This part carries the outer bearings and air motor of a chain-driven wheel, between a bulkhead and a ring 568 mm behind it. From the bulkhead, and out from the pipe's axis, the centres are: jackshaft 96 and 360 mm; wheel 469 and 395, or 465.7 and 420.5 for wider pipe; motor 377 and 160. Bearings have two M12 screws 99 mm apart, lengthwise, and 33 mm sleeves pass through; the motor has a 70 mm pilot and four M8 on a 100 mm circle. For chain wear the jackshaft must move 18 mm toward the bulkhead and 2 back, and the motor 15 either way, outward from the jackshaft; chains pull the jackshaft's bearing here with 3.7 kN and the motor with 2.7. Stay within 475 mm of the axis; 60 a year, adjusted with hand tools.

All centres lie in one plane, so a 12 mm S355 plate, laser-cut and welded to bulkhead and ring, holds them true to each other. A tongue reaches in to the motor, and the outer edge stops at 464 mm.

The jackshaft's bearing screws run in one slot, 18 mm wide and 150 mm long, with T-nuts behind it. Two M12 at 21 kN each hold 2 x 21 x 0.1 = 4.2 kN by friction, against 3.7. As that margin is small, a 13 mm hole beyond the slot's end takes a post with a tension screw that backs the bearing.

The motor slides at 45 degrees. Its pilot runs in a 70.5 mm slot that guides it, its screws in four 12 mm slots, and it has a post hole too. The M8 heads are only 13 mm wide, and two of their slots open into the pilot's, so a separate ring, 12 mm thick, bridges the slots behind the plate, under the heads.

The wheel's axle stays put, in tapped holes, with a second pair for wider pipe. The openings for the shafts are 42 mm wide and leave 4.5 mm round the sleeves.

The model, in CadQuery:

```python
"""Motor plate. X runs along the pipe, and the bulkhead's face toward the ring is at X = 632, not at zero; Y runs out from the pipe's axis."""

import math
import cadquery as cq

PIPE_R, WIDE_PIPE_R = 490, 515.5  # 1016 x 18 and 1067 x 18
REAR_X = 1200
BULKHEAD_X = 620
BULKHEAD_T = 12
DRIVE_TYRE_D = 190
DRIVE_AT, JACK_AT, MOTOR_AT = (1101, PIPE_R - DRIVE_TYRE_D / 2), (728, 360), (1009, 160)
WIDE_DRIVE_R = WIDE_PIPE_R - DRIVE_TYRE_D / 2  # a second place for the drive axle, at the same distance from the jackshaft
WIDE_DRIVE_AT = (JACK_AT[0] + math.sqrt(math.dist(JACK_AT, DRIVE_AT) ** 2 - (WIDE_DRIVE_R - JACK_AT[1]) ** 2), WIDE_DRIVE_R)
DRIVE_PLATE_T = 12
SHAFT_WAY_R = 21
FLANGE_HOLES = 99
FLANGE_EAR_R = 15.5
MOTOR_PILOT_D, MOTOR_SCREW_R, MOTOR_FLANGE_R = 70, 50, 60
JACK_SLIDE, JACK_TRAVEL = 180, (-2, 18)  # its way in the wheel's plane, and its travel
MOTOR_SLIDE, MOTOR_TRAVEL = -45, (-15, 15)
JACK_SLOT_W, JACK_SLOT_R, JACK_SLOT_SPARE, MOTOR_SLOT_W = 18, 4, 3, 12
SLOT_NUT_SQUARE = 25
TENSION_GAP = 25
TENSION_POST_FLATS = 17
TENSION_HOLE_D = 13


def shifted(at, r, degrees):
    return at[0] + r * math.cos(math.radians(degrees)), at[1] + r * math.sin(math.radians(degrees))


def wrap(plate, a, b, r):
    """Cut what a belt round two equal circles encloses."""
    way = math.degrees(math.atan2(b[1] - a[1], b[0] - a[0]))
    middle = ((a[0] + b[0]) / 2, (a[1] + b[1]) / 2)
    return plate.pushPoints([middle]).slot2D(math.dist(a, b) + 2 * r, 2 * r, way).cutThruAll()


def holes(plate, places, d):
    return plate.pushPoints(places).circle(d / 2).cutThruAll()


def slots(plate, places, d, degrees, travel):
    """The room that a round of diameter d needs to slide from each place."""
    middles = [shifted(at, sum(travel) / 2, degrees) for at in places]
    return plate.pushPoints(middles).slot2D(travel[1] - travel[0] + d, d, degrees).cutThruAll()


FLANGE_BOLTS = [(x + dx, r) for x, r in (DRIVE_AT, WIDE_DRIVE_AT) for dx in (-FLANGE_HOLES / 2, FLANGE_HOLES / 2)]
MOTOR_SCREWS = [shifted(MOTOR_AT, MOTOR_SCREW_R, angle) for angle in (45, 135, 225, 315)]
JACK_SLOT_L = FLANGE_HOLES + SLOT_NUT_SQUARE + JACK_TRAVEL[1] - JACK_TRAVEL[0] + 2 * JACK_SLOT_SPARE
JACK_POST_AT = shifted(JACK_AT, -FLANGE_HOLES / 2 - FLANGE_EAR_R - TENSION_GAP - TENSION_POST_FLATS / 2, JACK_SLIDE)
MOTOR_POST_AT = shifted(MOTOR_AT, -MOTOR_FLANGE_R - TENSION_GAP - TENSION_POST_FLATS / 2, MOTOR_SLIDE)


def make_drive_plate(inner_edge, outer_edge):
    front = BULKHEAD_X + BULKHEAD_T
    plate = (
        cq.Workplane("XY")
        .polyline([(front, 296), *inner_edge, (REAR_X, 312), (REAR_X, 378), (REAR_X - 16, 464), *outer_edge, (front, 378)])
        .close()
        .extrude(DRIVE_PLATE_T)
        .edges("|Z")
        .filter(lambda e: front + 1 < e.Center().x < REAR_X - 1)
        .fillet(20)
    )
    plate = slots(plate, [JACK_AT], 2 * SHAFT_WAY_R, JACK_SLIDE, JACK_TRAVEL)
    jack_slot = (
        cq.Workplane("XY")
        .box(JACK_SLOT_L, JACK_SLOT_W, DRIVE_PLATE_T, centered=(True, True, False))
        .edges("|Z")
        .fillet(JACK_SLOT_R)
        .translate((*shifted(JACK_AT, sum(JACK_TRAVEL) / 2, JACK_SLIDE), 0))
    )
    plate = plate.cut(jack_slot)
    plate = holes(plate, [JACK_POST_AT], TENSION_HOLE_D)
    plate = wrap(plate, DRIVE_AT, WIDE_DRIVE_AT, SHAFT_WAY_R)
    return holes(plate, FLANGE_BOLTS, 12)


def make_motor_plate():
    x, r = MOTOR_AT
    plate = make_drive_plate(
        [(x - 190, 296), (x - 62, r - 68), (x + 68, r - 68), (x + 85, 312)],
        [(JACK_AT[0] + 130, 425), (JACK_AT[0] + 60, 398), (JACK_AT[0] - 60, 398)],
    )
    plate = slots(plate, [MOTOR_AT], MOTOR_PILOT_D + 0.5, MOTOR_SLIDE, MOTOR_TRAVEL)
    plate = slots(plate, MOTOR_SCREWS, MOTOR_SLOT_W, MOTOR_SLIDE, MOTOR_TRAVEL)
    return holes(plate, [MOTOR_POST_AT], TENSION_HOLE_D)


result = make_motor_plate()
```
